Belt pulley for a servo motor, 1,500 a year. Measure from the shaft's shoulder, forward.

The shaft end is 24 mm across and 34 mm long, with an 8 × 7 × 25 mm key standing 3 mm proud. An M8 screw pulls a washer, 34 mm across and 6 mm thick, against the pulley, which must seat on the shoulder. The belt is HTD 8M, 20 mm wide, on 36 teeth, its middle 25 mm ahead of the shoulder. Two steel flanges guide it: bore 76.3 mm, thickness 1.5 mm, outside 96 mm. They must stay on for life without screws. The motor's front plate is 13.5 mm behind the shoulder.

It carries 30 N m peak in both directions and 1,000 N of belt pull, at up to 3,000 rpm.

At peak torque the key pushes with 30 / 0.012 = 2,500 N on 17 × 3 mm, or 49 MPa. C45 takes that, and it is ductile enough to roll over the flanges. The body is turned, the grooves milled and the keyway broached.

Thirty-six teeth give a pitch diameter of 91.67 mm and an outside of 90.3 mm. The toothed part is 23 mm wide, 3 mm more than the belt.

Each flange sits on a 76 mm shoulder below the tooth roots, so the toothed body backs it. A lip 1.5 mm wide is rolled outward over it and overlaps its bore by 0.55 mm.

A hub of 50 mm reaches back to the shaft's shoulder. In front, a dish 60 mm across and 5 mm deep takes all but 1 mm of the washer. The bore is 34.5 mm long, 0.5 mm more than the shaft end, so the washer clamps the pulley.

The model, in build123d:

```python
"""Pulley. z = 0 is its outer end; z runs back to the shaft's shoulder, at 39.5."""

import math
from build123d import *

LEAD = 0.5  # lead-in chamfer
TEETH = 36
PULLEY_D, GROOVE_H, GROOVE_R, TIP_R = 90.3, 3.6, 2.65, 1
PULLEY_L, TEETH_W = 39.5, 23
PULLEY_HUB_D = 50
RIM_T = 1.5
RIM_SEAT_D = 76
LIP_T, LIP_OVER, ROLL_W, ROLL_DEPTH = 1.5, 0.7, 2.4, 0.9  # a roller's groove pushes a lip over each flange
DISH_D, DISH_DEPTH = 60, 5
KEY_W = 8
KEY_HUB = 3.3
END_D = 24


def polar(r, angle):
    return r * math.cos(math.radians(angle)), r * math.sin(math.radians(angle))


def outline(corners):
    """A closed outline through (x, y) or (x, y, radius) corners."""
    with BuildSketch(mode=Mode.PRIVATE) as shape:
        with BuildLine():
            Polyline(*[c[:2] for c in corners], close=True)
        make_face()
        for x, y, r in [c for c in corners if len(c) > 2 and c[2]]:
            fillet(shape.vertices().sort_by_distance((x, y, 0))[0], r)
    return shape.sketch


def section(corners):
    """Half a section to revolve, through (r, z) or (r, z, radius) corners."""
    return Plane.XZ * outline(corners)


def bore_of(d, low, high):
    """A bore's outline from high to low, with a lead-in at both mouths."""
    return [(d / 2 + LEAD, high), (d / 2, high - LEAD), (d / 2, low + LEAD), (d / 2 + LEAD, low)]


def keyway(bore, corner=0):
    return outline([(-KEY_W / 2, 0), (KEY_W / 2, 0), (KEY_W / 2, bore / 2 + KEY_HUB, corner), (-KEY_W / 2, bore / 2 + KEY_HUB, corner)])


TEETH_FROM = LIP_T + RIM_T
TEETH_TO = TEETH_FROM + TEETH_W


def groove():
    """Points of one belt groove on the x axis: the bottom's centre, a tip round's centre, and where that meets flank and top."""
    centre, tip = PULLEY_D / 2 - GROOVE_H + GROOVE_R, PULLEY_D / 2 - TIP_R
    angle = math.degrees(math.acos((centre ** 2 + tip ** 2 - (GROOVE_R + TIP_R) ** 2) / (2 * centre * tip)))
    bottom, round_at = Vector(centre, 0), Vector(*polar(tip, angle))
    return bottom, round_at, bottom + (round_at - bottom).normalized() * GROOVE_R, Vector(*polar(PULLEY_D / 2, angle))


def groove_face():
    bottom, _, flank, top = groove()
    flip = lambda p: Vector(p.X, -p.Y)
    with BuildSketch(mode=Mode.PRIVATE) as face:
        with BuildLine():
            ThreePointArc(flip(flank), bottom - Vector(GROOVE_R, 0), flank)
            RadiusArc(flank, top, -TIP_R)
            Polyline(top, top * 1.05, flip(top) * 1.05, flip(top))
            RadiusArc(flip(top), flip(flank), -TIP_R)
        make_face()
    return face.sketch


def pulley_outline(rolled=True):
    """Half the pulley's section from the outer end, before or after the lips are rolled."""
    seat, hub, back = RIM_SEAT_D / 2, PULLEY_HUB_D / 2, TEETH_TO + RIM_T + LIP_T
    lip = [(seat - LEAD - ROLL_W, 0), (seat - LEAD - ROLL_W / 2, ROLL_DEPTH), (seat - LEAD, 0), (seat + LIP_OVER, 0), (seat + LIP_OVER, LIP_T), (seat, LIP_T)]
    half = [*(lip if rolled else [(seat, 0)]), (seat, TEETH_FROM), (PULLEY_D / 2, TEETH_FROM)]
    return [*half, *[(r, back - z) for r, z in reversed(half)], (hub, back), (hub, PULLEY_L - LEAD), (hub - LEAD, PULLEY_L)]


PULLEY_BORE = [*bore_of(END_D, DISH_DEPTH, PULLEY_L), (DISH_D / 2, DISH_DEPTH), (DISH_D / 2, LEAD), (DISH_D / 2 + LEAD, 0)]
rolled = True

with BuildPart() as pulley:
    revolve(section([*pulley_outline(rolled), *PULLEY_BORE]), Axis.Z)
    with BuildSketch(Plane.XY.offset(TEETH_FROM)):
        with PolarLocations(0, TEETH):
            add(groove_face())
    extrude(amount=TEETH_W, mode=Mode.SUBTRACT)
    extrude(keyway(END_D), amount=PULLEY_L, mode=Mode.SUBTRACT)

result = pulley.part
```
